Two folding blades must be carried on top of a drone motor, and this is the part between them. Heights count from the motor's flat crown.

On the crown stands an 18 mm boss, 5 mm high, with a 14 mm shaft head 2 mm above that. M3 threads lie at ±6 mm along the blades and ±15 mm across. The blades pivot 28 mm each side of the axis, on bolts with a 6 mm shoulder 20 mm long, M5 thread and lock nut below. Each blade root is 26 mm across and 11 mm high, centred at +18, with a 1 mm washer, 22 mm across, on both faces. A 2.5 mm plate covers the upper washers, takes the bolts' heads and is held by an M4 screw at the centre.

Each blade pulls outward with 2.9 kN at full speed; torque is 3 N m. A dealer should be able to remove the whole propeller from above. It works outdoors, in spray. Quantity: 1,600 a year.

The pull repeats on every flight, so I mill the hub from 7075-T6, from both sides, and anodise it.

A bar 5 mm thick and 22 mm wide carries the lower ends of both bolts, in 6.05 mm holes. Its top is at +11.5, right under the lower washers. A 12 mm post rises 13 mm from it, the height of root and two washers, and takes the plate's M4 screw. Bar and plate so share each blade's pull. The bolt's shoulder ends 0.5 mm inside the bar, so the nut clamps the blade and not the shoulder.

Below, an 18 mm pocket fits the boss. It is 7.5 mm deep and clears the shaft's head by 0.5 mm.

The foot is a 3 mm flange, 42 mm long across the bar. Its four screws lie outside the bar's width, open to a key from above. At 16.2 mm from the axis each takes 3 / (4 x 0.0162) = 46 N from the torque.

CAD program (build123d, mm):

```python
"""Blade hub. The motor's flat crown, from which the brief counts heights, lies at z = 52.5 (BELL_TOP)."""

from build123d import *

CLEAR = {3: 3.4, 4: 4.5, 5: 5.5}
LEAD_IN = 0.5
BELL_TOP = 52.5
BOSS_D = 18
BLADE_R = 28
BLADE_Z = 70.5
EYE_T = 11
WASHER_T = 1
BLADE_HOLE = 6.05
HUB_D = 42
HUB_FLAT = 24
HUB_FLANGE = 3
HUB_BOLT = (6, 15)
BAR_W = 22
BAR_T = 5  # the bolt's shoulder ends inside the bar, clear of the lock nut, which is set until the blade swings with 0.2 to 0.6 N m
HUB_POCKET = 7.5
BAR_TOP, PLATE_Z = BLADE_Z - EYE_T / 2 - WASHER_T, BLADE_Z + EYE_T / 2 + WASHER_T
SUB = Mode.SUBTRACT


def quad(x, y):
    """Four places, mirrored about both axes."""
    return [(x, y), (-x, y), (-x, -y), (x, -y)]


def rod(d, start, end, mode=Mode.ADD, d2=None):
    """A pin, boss or hole between two points; with d2 it tapers."""
    run = Vector(end) - Vector(start)
    plane = Plane(start, z_dir=run)
    add(Solid.make_cone(d / 2, d2 / 2, run.length, plane) if d2 else Solid.make_cylinder(d / 2, run.length, plane), mode=mode)


def slab(xs, ys, zs, mode=Mode.ADD):
    """A block between two values on each axis."""
    add(Solid.make_box(*(abs(b - a) for a, b in (xs, ys, zs)), Plane((min(xs), min(ys), min(zs)))), mode=mode)


def lead_in(d, at, way):
    """The chamfer at the mouth of a bore that runs that way."""
    rod(d + 2 * LEAD_IN, at, Vector(at) + Vector(way) * LEAD_IN, SUB, d)


with BuildPart() as hub:
    with BuildSketch(Plane.XY.offset(BELL_TOP)):
        Circle(HUB_D / 2)
        Rectangle(HUB_FLAT, HUB_D, mode=Mode.INTERSECT)
        with Locations(*quad(*HUB_BOLT)):
            Circle(CLEAR[3] / 2, mode=SUB)
    extrude(amount=HUB_FLANGE)
    slab((-HUB_FLAT / 2, HUB_FLAT / 2), (-BAR_W / 2, BAR_W / 2), (BELL_TOP, BAR_TOP))
    with BuildSketch(Plane.XY.offset(BAR_TOP)):
        SlotCenterToCenter(2 * BLADE_R, BAR_W)
        with Locations((-BLADE_R, 0), (BLADE_R, 0)):
            Circle(BLADE_HOLE / 2, mode=SUB)
    extrude(amount=-BAR_T)
    rod(12, (0, 0, BAR_TOP), (0, 0, PLATE_Z))
    rod(4, (0, 0, BELL_TOP), (0, 0, PLATE_Z), SUB)
    rod(BOSS_D, (0, 0, BELL_TOP), (0, 0, BELL_TOP + HUB_POCKET), SUB)
    lead_in(BOSS_D, (0, 0, BELL_TOP), (0, 0, 1))

result = hub.part
```
